Users read the set volume of a hand-held pipette through this part, which also keeps dirt off the four number rings behind it. Distances are from the rings' axis: the handle's flat outer face is at 12 mm, a seat 24.5 x 6 mm has its floor at 9.8 mm, the opening through that floor is 22.5 x 6 mm with a notch 3.6 mm wide and 1 mm long at each end, the wall's inner face is at 8.6 mm, and the rings turn at 7.45 mm. It goes in from outside by hand, must stay in when gloved fingers press on it and when it is wiped with 70 % ethanol, may not stand proud of the handle, and is needed 100,000 times a year.

The part must be clear and must hold itself in an opening that is reached only from outside. I mould it in polycarbonate, which is clear and tough enough to snap in, with the gate on an edge, out of the line of sight.

The pane is 24.4 x 5.8 x 1.2 mm and rests on the ledges at the seat's ends. Its face lies 1 mm below the handle's, out of the way of scratches.

A leg at each end passes through the notch and catches behind the wall with a 0.5 mm barb. The legs are too short to bend much, so the pane bows instead. Each barb has to move in 0.45 mm, about 2 mm below the pane's middle, which turns the ends by 0.23 rad. The strain is 1.2 x 0.23 / 24.4 = 1.1 %, which polycarbonate takes. The barbs are ramped to start the bow, and the legs end 0.4 mm short of the rings.

The part in OpenSCAD (millimetres):

```openscad
// Window. Its face is at z = 0; it bows as the two barbs pass the wall.

$fn = 96;

PLAY = 0.2;
HALF = 12;
BAY_HALF = 8.55;
WINDOW_L = 22.5;
WINDOW_W = 6;
BEVEL_DEEP = 1;
PANE_T = 1.2;
LEG_W = 3.2;
LEG_T = 1;
BARB = 0.5;
BARB_H = 0.6;
PANE_L = WINDOW_L + 2 * LEG_T;
WINDOW_CATCH = BAY_HALF + BEVEL_DEEP - HALF - PLAY / 2;

end = PANE_L / 2 - PLAY / 4;
catch = WINDOW_CATCH;

// One leg with its barb, rooted halfway up the pane.
module leg() {
    root = -PANE_T / 2;
    rotate([90, 0, 0])
        linear_extrude(height = LEG_W, center = true)
            polygon([
                [end, root], [end, catch], [end + BARB, catch], [end, catch - BARB_H],
                [end - LEG_T, catch - BARB_H], [end - LEG_T, root]
            ]);
}

module window() {
    union() {
        translate([0, 0, -PANE_T / 2])
            cube([2 * end, WINDOW_W - PLAY, PANE_T], center = true);
        leg();
        mirror([1, 0, 0]) leg();
    }
}

window();
```
